This bracket links an upright micrometer slide to the insulating platform under a spray needle. The needle is set to hundredths of a millimetre, so stiffness counts.

- Datum: the slide table's upright face is x = 0; the midpoint of its two M3 threads is y = z = 0. Millimetres; y points to the instrument.
- Slide threads: at z ±15.
- Platform: its underside lies flat at z −19, from x 6 to 40, with a square lower edge along x 6. Its M3 screws come from above at (35, −15) and (12.5, 31).
- Sprayer thumbscrew: M4, from below, at (24, 28).
- Room: nothing beyond y 39 or below z −32.
- Load: 2 N of weight, and up to 20 N from a finger on the platform's outer edge.
- Annual quantity: 150.

An upright face and a level one call for an L. I mill it from 6061 aluminium and nickel-plate it. A bent sheet would leave a radius in the corner, and the platform's square edge would ride up on it. A cutter leaves the corner sharp.

The upright leg is 6 mm thick and 50 mm high. Two counterbored holes sink the M3 heads 3 mm into it, so they don't stand in the platform's way.

The foot is 5 mm thick, 64 mm long and reaches 39 mm out from the leg. A finger's 20 N at its edge bends it by 20 × 39³ / (3 × 69,000 × 667) = 0.009 mm, below what the operator sets. The stress is 3 MPa, so stiffness alone decides the thickness.

The foot has two M3 threads for the platform and a 4.5 mm hole for the thumbscrew. It ends at y 37, 2 mm inside the limit.

The part in build123d (millimetres):

```python
"""Platform bracket. The brief's datum lies at (18, -135, -7) here; the axes point the same way."""

from build123d import *

X = Vector(1, 0, 0)
Z = Vector(0, 0, 1)
CUT = Mode.SUBTRACT


def at_z(points, z):
    return [(x, y, z) for x, y in points]


FACE = -92
SPRAY_X = 42
SLIDE_HIGH = 14
SLIDE_HOLES = 15
STAGE_Y = -135
LIFT_X = 4
LIFT_Z = -7
PLATFORM_X, PLATFORM_Y, PLATFORM_Z = (24, 58), (-162, -80), (-26, -16)
PLATFORM_SCREWS = [(53, -150), (30.5, -104)]
THUMB_Y = -107


def outline(corners):
    """A sketch from corners (x, y) or (x, y, radius)."""
    with BuildSketch(mode=Mode.PRIVATE) as sketch:
        Polygon(*[corner[:2] for corner in corners], align=None)
        for x, y, radius in (corner for corner in corners if any(corner[2:])):
            fillet(sketch.vertices().sort_by_distance((x, y))[0], radius)
    return sketch.sketch


def pad(axis, corners, low, high, mode=Mode.ADD):
    """Extrudes corners, given on the other two axes, from low to high along an axis."""
    plane = {"x": Plane.YZ.offset(low), "y": Plane.XZ.offset(-high), "z": Plane.XY.offset(low)}[axis]
    extrude(plane * outline(corners), high - low, dir=plane.z_dir, mode=mode)


def boss(points, way, diameter, length, mode=Mode.ADD):
    with Locations(*[Plane(point, z_dir=way) for point in points]):
        Cylinder(diameter / 2, length, align=(Align.CENTER, Align.CENTER, Align.MIN), mode=mode)


def drill(points, way, diameter, depth):
    boss(points, way, diameter, depth, CUT)


back, under = LIFT_X + SLIDE_HIGH, PLATFORM_Z[0] - 5
with BuildPart() as part:
    pad("y", [(back, under), (63, under), (63, PLATFORM_Z[0]), (PLATFORM_X[0], PLATFORM_Z[0]), (PLATFORM_X[0], 19), (back, 19)], PLATFORM_Y[0], FACE - 6)
    holes = [(PLATFORM_X[0], STAGE_Y, LIFT_Z + z) for z in (-SLIDE_HOLES, SLIDE_HOLES)]
    drill(holes, -X, 3.4, 6)
    drill(holes, -X, 6, 3)
    drill(at_z(PLATFORM_SCREWS, under), Z, 3, 5)
    drill([(SPRAY_X, THUMB_Y, under)], Z, 4.5, 5)

result = part.part
```
